- A hand grip on the floating cable of a pool robot, for hauling the robot to the edge and up.
- The cable must not take the pull. A 5 mm rope from the robot does: it comes to the handle, passes through it and goes back.
- Datum: axis of the hinge pin, at its middle.
- Hinge: a 5 mm pin, 50 mm long, fixed in a clamp on the cable. The clamp's outer faces are 38 mm apart, and it reaches about 6 mm from the pin's axis on the handle's side. The handle swings freely.
- Load: 300 N between hand and rope.
- Wet hands, chlorine, sun; it floats or hangs with the cable.
- One per robot, 3,000 a year.

The pull must go from the hand to the rope and leave hinge and cable alone. I use a frame of two round bars joined at their ends. The outer one, 60 mm from the pin, is the grip. The inner one, at 17 mm, is a tube for the rope, which leaves at both ends. The two end walls carry the load between them.

The bars are 14 mm thick. Between them is an opening of 29 x 84 mm for the fingers; six ribs on the inner bar stand 1.5 mm into it and leave 27.5 mm there. With 300 N spread over the opening, the hollow grip bends with about 3.9 Nm, or 16 MPa, which suits glass-filled polypropylene.

Two 5 mm lugs straddle the clamp with 0.3 mm of play a side. Their 6 mm eyes are loose on the 5 mm pin, so the handle swings even with grit in them.

The mould parts in the middle plane. A slide at each end cores rope way, grip and eyes, and the rope way widens towards its mouths.

At each mouth the rope turns by about a right angle with 150 N in it. On a sharp edge it would chafe until it parts and drops the robot, so each mouth is rounded with a radius of 3 mm. The bar's wall is about 3.5 mm thick there, which leaves a flat rim of 0.5 mm round the mouth, and the slides form the rounding.

CAD program (FreeCAD, mm):

```python
"""Cable handle. About its pin. The pull rope runs through its inner bar, so that the robot is not hauled out by its cable."""

import math
import FreeCAD as App
import Part
from FreeCAD import Vector

DRAFT = 0.6
ROPE_D = 5
HANDLE_PIN_D = 5
SADDLE_HALF = 19
HANDLE_BAR, HANDLE_GRIP, HANDLE_T, HANDLE_SPAN, HANDLE_LUG = 17, 60, 14, 52, 5
MOUTH_R = 3  # the loaded rope turns over this rounding at each end of the inner bar
QUADRANTS = [(1, 1), (-1, 1), (-1, -1), (1, -1)]


def tan(angle):
    return math.tan(math.radians(angle))


def drafted(x0, x1, y0, y1, z0, z1, draft=DRAFT):
    """A rectangle drawn from z0 to z1; it narrows by draft on the way."""
    y0, y1 = sorted((y0, y1))
    wires = []
    for inset, z in ((0, z0), (abs(z1 - z0) * tan(draft), z1)):
        a, b, c, d = x0 + inset, x1 - inset, y0 + inset, y1 - inset
        wires.append(Part.makePolygon([Vector(a, c, z), Vector(b, c, z), Vector(b, d, z), Vector(a, d, z), Vector(a, c, z)]))
    return Part.makeLoft(wires, True, True)


def rib(x0, x1, y, z0, z1, t):
    """A rib along x from x0 to x1, t thick at its root z0."""
    return drafted(x0, x1, y - t / 2, y + t / 2, z0, z1)


def handle_cores(s):
    """What is cored from one end of the handle: the rope's way, the grip, and the pin's eye."""
    r, grip_r, depth = (ROPE_D + 1) / 2, (HANDLE_T - 5.5) / 2, HANDLE_SPAN - 1.5
    outward, inward = Vector(0, s, 0), Vector(0, -s, 0)
    return [
        Part.makeCone(r, r + HANDLE_SPAN * tan(DRAFT), HANDLE_SPAN, Vector(HANDLE_BAR, 0, 0), outward),
        Part.makeCone(grip_r, grip_r - depth * tan(DRAFT), depth, Vector(HANDLE_GRIP, s * HANDLE_SPAN, 0), inward),
        Part.makeCylinder((HANDLE_PIN_D + 1) / 2, HANDLE_SPAN - SADDLE_HALF, Vector(0, s * SADDLE_HALF, 0), outward),
    ]


top, lug_y = HANDLE_T / 2 - 1.5, SADDLE_HALF + 0.3 + HANDLE_LUG / 2

# side view of the lugs, rounded about the pin
lug_side = Part.makeBox(HANDLE_BAR + 2 * top, 2 * HANDLE_SPAN, 2 * top, Vector(-top, -HANDLE_SPAN, -top))
lug_side = lug_side.makeFillet(top - 0.5, [e for e in lug_side.Edges if abs(e.CenterOfMass.y) < 0.01])

bars = [Part.makeCylinder(HANDLE_T / 2, 2 * HANDLE_SPAN, Vector(x, -HANDLE_SPAN, 0), Vector(0, 1, 0)) for x in (HANDLE_BAR, HANDLE_GRIP)]
handle = bars[0].fuse(bars[1])
for s, way in QUADRANTS:
    handle = handle.fuse(drafted(HANDLE_BAR, HANDLE_GRIP, s * (HANDLE_SPAN - 10), s * (HANDLE_SPAN - 0.5), 0, way * top, 1))
    for x in (HANDLE_BAR + 7.5, HANDLE_GRIP - 20.5):
        handle = handle.cut(drafted(x, x + 13, s * (HANDLE_SPAN - 7.8), s * (HANDLE_SPAN - 2.7), way * top, way * 1.2, 1))
    handle = handle.fuse(rib(-6, HANDLE_BAR, s * lug_y, 0, way * top, HANDLE_LUG).common(lug_side))
    for y in (6, 20, 34):
        handle = handle.fuse(rib(HANDLE_BAR, HANDLE_BAR + HANDLE_T / 2 + 1.5, s * y, 0, way * top, 2))
    handle = handle.removeSplitter()
for core in handle_cores(-1) + handle_cores(1):
    handle = handle.cut(core)
handle = handle.removeSplitter()

# mouths of the rope's way
mouths = [
    e for e in handle.Edges
    if isinstance(e.Curve, Part.Circle)
    and abs(e.Curve.Center.x - HANDLE_BAR) < 0.01
    and abs(abs(e.Curve.Center.y) - HANDLE_SPAN) < 0.01
    and e.Curve.Radius < HANDLE_T / 2 - 1
]
handle = handle.makeFillet(MOUTH_R, mouths)

result = handle
Part.show(result)
```
